We need a bolt that does two jobs on a rack-lifting cart. It clamps the cart's round steel top, 9 mm thick with 10.2 mm holes, to a slewing ring with M10 threads 26 mm deep. Its head also enters a 36 mm hole in the rack's plate and keeps the rack from sliding.

The plate lies on the same face as the head, so the head must not carry the weight. Four such bolts stand on a 276 mm circle. When the cart turns the rack at full torque, one head alone may take 1.3 kN sideways. The cart drives under the rack with 27 mm between the top's face and the plate, and I want at least 20 mm left over the heads. Staff take the bolts out to fit lifting eyes, so an ordinary key must fit from above. Make it for 1,200 a year.

A standard M10 cap screw has a head 16 mm across and 10 high, too narrow and too tall here, so this bolt is turned from 42CrMo4 bar as sold, which needs no hardening afterwards. The head is 28 mm across, which leaves 4 mm all round in the rack's hole for the cart's parking error. It is 5 mm high, so 22 mm stay free below the rack. Its upper edge has a 1 mm chamfer to lead the plate on.

The shank is 26 mm long. Through the 9 mm top, 17 mm reach into the ring, well over one and a half diameters. The first 8 mm are plain, so only a millimetre of thread lies in the top's hole.

A low head leaves little depth for a key. I broach a 6 mm hexagon 4 deep, over a hole drilled a little deeper for the chips. The wide head presses flat on the top, so a side push goes into the clamped joint. Finish: blackened.

CAD program (build123d, mm):

```python
"""Table bolt. M10 with a wide flat head, which also locates the rack."""

from math import radians, tan
from build123d import *

PAD_D = 28
PAD_H = 5


def turned(profile):
    """Revolves (radius, z) points about z."""
    with BuildPart() as body:
        with BuildSketch(Plane.XZ):
            Polygon(*profile, align=None)
        revolve(axis=Axis.Z)
    return body.part


def point_length(d):
    return d / 2 / tan(radians(59))


length, socket, hole = 26, 6, 5.9
with BuildPart() as bolt:
    add(turned([(0, -length), (4, -length), (5, 1 - length), (5, 0), (PAD_D / 2, 0), (PAD_D / 2, PAD_H - 1), (PAD_D / 2 - 1, PAD_H),
                (hole / 2, PAD_H), (hole / 2, PAD_H - 5), (0, PAD_H - 5 - point_length(hole))]))
    with BuildSketch(Plane.XY.offset(PAD_H)):
        RegularPolygon(socket / 2, 6, major_radius=False)
    extrude(amount=-4, mode=Mode.SUBTRACT)

result = bolt.part
```
